A heated canister of chemicals, about 6 kg with its jacket and valves, hangs on two face seals above it. To change it, the fitter must lower it by 19.5 mm: the seals' nuts come clear after 12.4 mm, and the rest is room to lift the canister off the support and out sideways. Design the support that carries and lowers it.

All heights are from the box's floor:
- The jacket's flat underside, 128 mm across, is at 70.1 mm in service.
- On the floor stands a stainless boss, 32 mm high, tapped M24 × 2 right through.
- A thin M24 nut, 12 mm high, lies on the boss and locks the setting.

The support may reach 80 mm from the axis. It must keep the canister from sliding off while it is turned down by hand. The place is warm, and drips of precursor are possible. Four canisters per machine, so 40 a year.

The boss's thread can do the lowering, so I make a shallow dish on a threaded stem: 2 mm a turn, just under ten turns for the stroke.

The dish has a seat of 130 mm, 2 mm wider than the jacket, with a rim 4 mm high that keeps it in place. Lifted over the rim at the end of the stroke, the canister still passes with its nuts 3.1 mm below the seals' fixed halves. Its base is 6 mm thick, so its underside lies at 64.1 mm. The lock nut's top is at 44 mm, 20.1 mm lower, enough for the 19.5 needed. But the thread ends 3 mm under the dish, and a full stem there would jam in the nut after about 17 mm. So I turn a relief groove there, 3 mm wide and 21 mm in diameter. That is less than the thread's core of about 21.5 mm, and the groove passes into the nut.

The stem's length follows from the other end. At 44 mm it ends 20.1 mm above the floor, and after lowering it still clears the floor by 0.6 mm. In service 12 mm of it stays in the boss, and the nut grips as much again, ample for 60 N.

I turn it in one piece from 6061-T6 bar. Much of the bar becomes chips, and aluminium cuts fast; it also keeps the part light in the hand.

CAD program (build123d, mm):

```python
"""Source cup. z = 0 is the dish's underside, 64.1 above the box's floor in service."""

from build123d import *

HANGER_THREAD = 24
CANISTER_D = 100
JACKET_T = 14
CUP_THREAD = HANGER_THREAD
CUP_STUD = 44
CUP_T = 6
CUP_RIM = 4


def turned(profile, at=Location(), arc=360, mode=Mode.ADD):
    """Revolves (diameter, z) points about z."""
    with BuildSketch(Plane.XZ) as section:
        Polygon(*[(d / 2, z) for d, z in profile], align=None)
    revolve(at * section.sketch, Axis(at.position, Plane(at).z_dir), arc, mode=mode)


with BuildPart() as part:
    seat = CANISTER_D + 2 * JACKET_T + 2
    turned([(0, -CUP_STUD), (CUP_THREAD - 3, -CUP_STUD), (CUP_THREAD, 1.5 - CUP_STUD), (CUP_THREAD, -3), (CUP_THREAD - 3, -3), (CUP_THREAD - 3, 0),  # the thread ends in a relief groove that enters the lock nut
            (seat + 8, 0), (seat + 8, CUP_T + CUP_RIM), (seat, CUP_T + CUP_RIM), (seat, CUP_T), (0, CUP_T)])

result = part.part
```
